A motor-driven drawer carries an 84 g microplate and shakes it. This lever presses the plate into the far corner of its nest, and must let go when the drawer is fully out.

Datum: the pivot, a shoulder 3.97 mm thick and 4 mm long on the drawer's top face. "Ahead" is the way out; "aside" is towards the plate's near corner.

- Plate corner: R3.18 about a point 25.6 mm ahead, 39.6 mm aside. Its rim lies 7.6 to 10 mm below the top face.
- Pocket in the drawer: 5 to 27 mm ahead, 37.5 to 51 mm aside, 10 mm deep. A 6 mm spring, 43.5 mm aside and 5 mm down, bears on its rear wall. Its front end is 21 mm ahead and pushes with 2.9 N.
- Doorway: in the last 6 mm of travel its inner face meets whatever is over 57 mm aside. It stops 1 mm behind the pivot.

Expect 37,500 loadings in five years. We build 1,500 readers a year, with one lever each.

One spring has to seat the plate against two sides of the nest, so the finger meets the corner with a face at 45°. The face's push acts 46 mm from the pivot: 2.9 x 43.5 / 46 = 2.7 N. Of this 1.9 N lies along the travel, which holds 84 g up to 1.9 / 0.084 = 23 m/s².

The arm runs on top of the drawer, and the finger hangs 9.5 mm below it. That reaches the plate's low rim and stays 0.5 mm off the pocket's floor. A socket 6.2 mm wide and 4 mm deep keeps the spring in place.

Beyond the finger a tail runs to 66 mm aside, where the doorway catches it at about 63 mm. The last 6 mm of travel then draw the finger back 6 x 42 / 63 = 4 mm, and the plate is free.

The arm is 3.9 mm thick, so it turns under the 4 mm shoulder. It is milled from 6061 with a reamed 4.02 mm pivot hole, and hard anodised because its tail rubs on the doorway at every loading. The hole is plugged while the arm is coated: a 0.05 mm coat grows by about 0.025 mm on each side, which would take up all of the 4.02 - 3.97 = 0.05 mm of play on the shoulder. The arm itself grows to 3.95 mm and still turns.

The part in CadQuery (millimetres):

```python
"""Plate pusher. Its finger presses on the plate's corner. On the drawer's last 6 mm its tail meets the doorway, and the finger draws back 4."""

from math import sqrt
import cadquery as cq

PIVOT_BORE = 4.02
SBS = (127.76, 85.48, 14.35)
NEST = (128.4, 86.2)
PLATE_R = 3.18
PIVOT_AT = (-86, 0)
PUSHER_T = 3.9
FINGER_X = (17, 25.5)
FINGER_Y = (-48, -39)
FINGER_H = 9.5
SPRING_D = 6
SPRING_L = 16
SPRING_SUNK = 4
SPRING_AT = (FINGER_X[0] + SPRING_SUNK - SPRING_L, sum(FINGER_Y) / 2, -5)
PLATE_X = (NEST[0] - SBS[0]) / 2  # the pusher holds the plate in the nest's far corner


def drilled(origin, d, depth):
    """A blind hole along +x that ends in the drill's point."""
    return (
        cq.Workplane("XY", origin=origin)
        .polyline([(0, 0), (0, d / 2), (depth, d / 2), (depth + 0.3 * d, 0)])
        .close()
        .revolve(360, (0, 0), (1, 0))
    )


(x0, x1), (y0, y1) = FINGER_X, FINGER_Y
face = PLATE_X - (SBS[0] + SBS[1]) / 2 + PLATE_R * (2 - sqrt(2)) - sum(PIVOT_AT)  # x + y, all along the slanted face
finger = [(x1, y0), (x1, face - x1), (face - y1, y1)]

pusher = (
    cq.Workplane("XY")
    .polyline([(-5, 6), (-5, -66), (6, -66), (1, y0), *finger, (5, y1), (5, 6)])
    .close()
    .extrude(PUSHER_T)
    .edges("|Z")
    .filter(lambda e: e.Center().x < x0)
    .fillet(3.3)
)
pusher = pusher.cut(cq.Workplane("XY").circle(PIVOT_BORE / 2).extrude(PUSHER_T))
pusher = pusher.union(
    cq.Workplane("XY").polyline([(x0, y0), *finger, (x0, y1)]).close().extrude(-FINGER_H)
)
pusher = pusher.cut(drilled((x0, SPRING_AT[1], SPRING_AT[2]), SPRING_D + 0.2, SPRING_SUNK))

result = pusher
```
